Four of these stand on the back plate of a snow blower's impeller, pick up the snow that augers push in from the front, and fling it outwards at 1,160 rpm, turning anticlockwise as seen from the front. Each is fixed to the plate's front, which is flat but for two shallow ring grooves and reaches 178 mm from the axis, and to a 28 mm hub tube in the middle. The surrounding cup has a radius of 183 mm, and its mouth lies 147 mm ahead of the plate. Expect wet snow, ice lumps and grit; 40,000 a year.

Snow must enter near the axis and leave at the rim, so the blade is low inside and tall outside. It stands 55 mm high at the hub, rises to 84 mm at a radius of 95 mm, and beyond that reaches its full 122 mm. This leaves the middle open to the feed.

The outer part's front edge is folded 45° forward in the direction of turning. The lip keeps snow from sliding off the front before it reaches the rim.

The blade ends at 176 mm, 2 mm inside the plate's edge, which leaves room for a weld. This end is cut square, so the lip's leading corner, 26.5 mm to the side, lies √(176² + 26.5²) ≈ 178 mm from the axis and clears the cup by 5 mm. It is stamped and folded from 3 mm DC01 in one bend. It weighs about 0.38 kg with its centre 109 mm out, so it pulls with 0.38 × 121.5² × 0.109 ≈ 610 N. Welds along the 162 mm foot, wherever it touches the plate, and up the hub share that.

The model, in FreeCAD:

```python
"""Impeller blade."""

import FreeCAD as App
import Part
from FreeCAD import Vector
from math import cos, radians, sin, tan

PLATE = 3
TUBE_D = 28
IMPELLER_R = 178
BLADE_H = 122


def around(r, angle, centre=(0, 0)):
    return centre[0] + r * cos(radians(angle)), centre[1] + r * sin(radians(angle))


def edge_at(shape, point):
    return min(shape.Edges, key=lambda e: e.CenterOfMass.distanceToPoint(point))


knee, hub, tip = BLADE_H - 26, TUBE_D / 2, IMPELLER_R - 2
half = PLATE / 2
miter = half * tan(radians(22.5))
middle = (hub + tip) / 2
end = around(36, 45, (0, knee))

# bent sheet, running from the hub to the tip
profile = [
    (-half, 0),
    (-half, knee + miter),
    around(half, 135, end),
    around(half, -45, end),
    (half, knee - miter),
    (half, 0),
]
points = [Vector(hub, y, z) for y, z in profile]
blade = Part.Face(Part.makePolygon(points + points[:1])).extrude(Vector(tip - hub, 0, 0))
blade = blade.makeFillet(PLATE, [edge_at(blade, Vector(middle, half, knee - miter))])
blade = blade.makeFillet(2 * PLATE, [edge_at(blade, Vector(middle, -half, knee + miter))])

# side outline, low at the hub and full height towards the tip
profile = [(0, -1), (0, 55), (hub + 8, 55), (95, knee - 12), (95, 200), (200, 200), (200, -1)]
points = [Vector(x, -100, z) for x, z in profile]
outline = Part.Face(Part.makePolygon(points + points[:1])).extrude(Vector(0, 200, 0))
outline = outline.makeFillet(5, [
    edge_at(outline, Vector(hub + 8, 0, 55)),
    edge_at(outline, Vector(95, 0, knee - 12)),
])

result = blade.common(outline)
Part.show(result)
```
